- Closes the sloping back of a mower's electrics box and carries a 22 mm emergency stop button.
- Datum: the box's top rear edge, on the centre plane. From there the back slopes down at 48°; its first 29 mm are fixed sheet, 2 mm thick.
- Box: 606 mm wide over its ends. Rear wall: 66 mm behind the datum, top edge 106 mm down.
- Two friction hinges at ±190 mm, axis 30 mm down the slope, 1.5 N m each. Their lid leaves sit 6 mm lower than the box's and take two M4 screws each, ±13 mm, 16 mm below the axis.
- Foam seal, 6 mm thick, under the fixed sheet.
- Closing screw: M6 in the rear wall, 130 mm down.
- A key switch, 139 mm down and 120 mm to the left as seen from the rear, stands 32 mm out of the rear wall. A charging socket sits at the same height, 65 mm to the left. Both need shelter.
- Rain; opened with gloves. 400 a year.

Water runs down the slope, so the lid lies under the box's fixed edge like a shingle. It sits 6 mm lower, and a tongue reaches 9 mm under the edge and squeezes the foam from 6 to 4 mm. Skirts 12 mm deep lap the box's ends with 3 mm of play, and the lower edge overlaps the rear wall.

At the bottom the sheet turns out by 36 mm. This lip is the grip, and it also roofs the key switch, which ends 6 mm inside it.

The lip is split by 60 mm in the middle. A flat tab comes down there to the closing screw, and each half of the lip can be folded without touching it.

In 2 mm DC01 the lid weighs about 1.4 kg. With its centre some 60 mm from the hinges that is 0.8 N m, and the hinges hold 3 N m, so it stays where it is left. It is laser-cut and folded, with holes for clinch nuts at the hinges.

CAD program (build123d, mm):

```python
"""Lid. Closes the box's back and carries the stop button. Its lip is the grip, and guards key switch and charging socket from rain and knocks.
The datum, the box's top rear edge, lies at x = 0, y = 454, z = 466; +x is left, +y the rear and +z up."""

import math
from build123d import *

RIGHT, LEFT = SIDES = (-1, 1)
X = (1, 0, 0)
THIN = 2
CLEAR = {3: 3.4, 4: 4.5, 5: 5.5, 6: 6.6, 8: 9, 10: 11, 12: 13}  # clearance holes by thread


def polar(centre, radius, angle):
    return centre[0] + radius * math.cos(math.radians(angle)), centre[1] + radius * math.sin(math.radians(angle))


BOX_X = 301
BOX_TOP = 466
BOX_BROW = 454
BOX_REAR = 522
BOX_SLOPE = 48
LID_SCREW = (0, 336)
HINGE_AT = 30
LID_DROP, LID_SKIRT, SKIRT_GAP = 6, 12, 3  # the lid lies under the box's edge like a shingle, and its skirts lap the box's ends
LID_TONGUE = 10
GRIP_X, GRIP_Z, GRIP_OUT, GRIP_GAP = 210, 350, 36, 60
HINGE_X = 190
HINGE_HOLES, HINGE_HOLE_AT = (-13, 13), 16
STOP_X, STOP_AT, PANEL_HOLE = 70, 36, 22.5  # 22 mm pilot devices
CLINCH = {4: (5.4, 7.9, 2), 6: (8.7, 11, 4)}


def folded(t, points, r=None):
    """Section of a folded sheet: points are the mould line of one face, and the metal lies to their left."""
    r, p = r or t, [Vector(*q) for q in points]
    ways = [(b - a).normalized() for a, b in zip(p, p[1:])]
    lefts = [Vector(-w.Y, w.X) for w in ways]
    edges = [Edge.make_line(p[0], p[0] + lefts[0] * t), Edge.make_line(p[-1], p[-1] + lefts[-1] * t)]
    for depth in (0, t):
        at = p[0] + lefts[0] * depth
        for k in range(1, len(p) - 1):
            turn = math.atan2(ways[k - 1].cross(ways[k]).Z, ways[k - 1].dot(ways[k]))
            back = (r + t if turn > 0 else r) * math.tan(abs(turn) / 2)
            start, end = p[k] - ways[k - 1] * back + lefts[k - 1] * depth, p[k] + ways[k] * back + lefts[k] * depth
            edges += [Edge.make_line(at, start), Edge.make_tangent_arc(start, ways[k - 1], end)]
            at = end
        edges.append(Edge.make_line(at, p[-1] + lefts[-1] * depth))
    return Face(Wire(edges))


def front_plane(y=0):
    """Sketch plane with x across and z up; it extrudes toward the front."""
    return Plane.XZ.offset(-y)


def on_slope(down, out=0):
    """A place (y, z) by the box's sloping back: down from its brow, and out from its face."""
    return polar(polar((BOX_BROW, BOX_TOP), down, -BOX_SLOPE), out, 90 - BOX_SLOPE)


def eave_at(y, out):
    """How far down the slope a plane that lies so far out of it reaches y."""
    return (y - on_slope(0, out)[0]) / math.cos(math.radians(BOX_SLOPE))


def slope_plane(x=0, down=0, out=0):
    """Plane on the box's sloping back; z points outward and y down the slope."""
    return Plane(origin=(x, *on_slope(down, out)), x_dir=X, z_dir=(0, *polar((0, 0), 1, 90 - BOX_SLOPE)))


def hinge_screws(way):
    """On the box (way -1) or on the lid (way 1)."""
    return [slope_plane(s * HINGE_X + x, HINGE_AT + way * HINGE_HOLE_AT, -LID_DROP * (way > 0)).location for s in SIDES for x in HINGE_HOLES]


STOP_SEAT = slope_plane(STOP_X, HINGE_AT + STOP_AT, -LID_DROP).location

half, leg, eave = BOX_X + SKIRT_GAP, GRIP_Z + 3 * THIN, eave_at(BOX_REAR, -LID_DROP)
top = slope_plane(0, HINGE_AT + 1, -LID_DROP)
with BuildPart() as lid:
    with BuildSketch(Plane.YZ):
        add(folded(THIN, [(BOX_REAR, leg), on_slope(eave, -LID_DROP), on_slope(HINGE_AT + 1, -LID_DROP)]))
    extrude(amount=half, both=True)
    with BuildSketch(top):
        Rectangle(2 * BOX_X - 2, LID_TONGUE + 1, align=(Align.CENTER, Align.MAX))
    extrude(amount=-THIN)
    with BuildSketch(Plane(origin=top.origin, x_dir=X, z_dir=-top.y_dir)):
        add(folded(THIN, [(half + 2 * THIN, -LID_SKIRT), (half + 2 * THIN, 0), (half - 1, 0)]))
        mirror(about=Plane.YZ)
    extrude(amount=HINGE_AT + 3 * THIN - eave)
    with BuildSketch(Plane.YZ.offset(GRIP_GAP / 2), Plane.YZ.offset(-GRIP_X)):
        add(folded(THIN, [(BOX_REAR + GRIP_OUT, GRIP_Z + THIN), (BOX_REAR, GRIP_Z + THIN), (BOX_REAR, leg + 1)]))
    extrude(amount=GRIP_X - GRIP_GAP / 2)
    fillet(lid.edges().filter_by(Axis.Z).group_by(Axis.Y)[-1], 10)
    with BuildSketch(front_plane(BOX_REAR)):
        with Locations((LID_SCREW[0], LID_SCREW[1] - 14)):
            RectangleRounded(30, leg - LID_SCREW[1] + 20, 6, align=(Align.CENTER, Align.MIN))
        with Locations(LID_SCREW):
            Circle(CLEAR[6] / 2, mode=Mode.SUBTRACT)
    extrude(amount=THIN)
    with Locations(*hinge_screws(1)):
        Hole(CLINCH[4][0] / 2, THIN)
    with Locations(STOP_SEAT):
        Hole(PANEL_HOLE / 2, THIN)

result = lid.part
```
